- Closes the top of a figure's red mouth, so that no finger gets past it to the cranks behind, yet lets a loudspeaker behind be heard.
- It rides on the jaw, which swings 24 degrees about a level axis.
- It is glued to the flat rim of the mouth's round bowl. The rim is 10 mm wide. Its outer edge is 262 mm from the bowl's centre at the back and 267 mm at the sides, and it lies 184 mm above the jaw axis with the jaw open. The bowl's centre is 473 mm in front of the axis.
- Fixed roof in front of it: hollowed to 440 mm radius about the jaw axis, up to 105 mm either side of the middle, narrowing to 401 mm at 184 mm.
- Hands touch it; it is not leaned on. Damp, in sight.
- 20 a year.

A flat lid on a flat rim can come from sheet, so I cut it by laser from 10 mm red foam. Foam is light on the jaw and soft to a hand.

The back edge is an arc of 262 mm radius. It is flush with the rim at the back and 3 mm inside the rim's outer edge at the tips, where it still bears on 7 mm. The front edge must pass under the roof through the whole swing, so I set it by its distance from the jaw axis. Its upper corner lies at 433 mm in the middle, 7 mm inside the roof, and draws in toward the sides as the roof does. That gap stays constant because both surfaces are centred on the axis. The result is a lens shape about 413 mm wide and 176 mm deep.

Sound passes through 180 holes in 18 columns and ten rows, 12 mm apart. They leave 7 mm of foam between them. They are 5 mm across to keep out a small child's finger: the test probe for children over three is 8.6 mm thick. With 45 holes of 10 mm the sound would have the same open area, and an adult's finger would stop at its tip, but a small child's would go through and could be caught as the jaw swings. Foam gives way, so the 5 mm holes are still to be tried with a child's probe, and so is the 7 mm gap along the front edge, which a push on the lid can widen.

The model, in build123d:

```python
"""Palate. About the middle of the bowl. It roofs the lining and swings with it, so that no hand gets past the mouth to the cranks."""

import math
from collections import namedtuple
from build123d import *

Block = namedtuple("Block", "name bore height length pitch foot_w foot_t housing_d housing_w ring_d short long screw")
UCP204 = Block("Jaw bearing", 20, 33.3, 127, 95, 38, 14, 64, 17, 29, 12.7, 18.3, 6)
POST = 40
POST_Y = 140
JAW_Y, JAW_Z = POST / 2 - POST_Y + UCP204.height, 690
JAW_HALF = 265
JAW_R, JAW_EDGE_R, JAW_TOP_R, JAW_GAP = 480, 296, 440, 6
BOWL_AT = (0, -560, 875)
BOWL_R = 252
LINING = 10
SOUND_HOLE, SOUND_PITCH, SOUND_HOLES, SOUND_Y = 5, 12, (18, 10), 160  # the holes are too small for a child's finger


def spaced(a, b, steps):
    return [a + (b - a) * k / steps for k in range(steps + 1)]


def jaw_radius(x):
    return JAW_R - (JAW_R - JAW_EDGE_R) * (x / JAW_HALF) ** 2


rise = BOWL_AT[2] - 1 + LINING - JAW_Z
front = [(x, JAW_Y - BOWL_AT[1] - math.sqrt(min(jaw_radius(x), JAW_TOP_R - JAW_GAP - 1) ** 2 - rise ** 2)) for x in spaced(-JAW_HALF, JAW_HALF, 13)[1:-1]]
with BuildPart() as palate:
    with BuildSketch():
        Circle(BOWL_R + LINING)
        Polygon(*front, (JAW_HALF, JAW_R), (-JAW_HALF, JAW_R), align=None, mode=Mode.INTERSECT)
        with Locations((0, SOUND_Y)), GridLocations(SOUND_PITCH, SOUND_PITCH, *SOUND_HOLES):
            Circle(SOUND_HOLE / 2, mode=Mode.SUBTRACT)
    extrude(amount=LINING)

result = palate.part
```
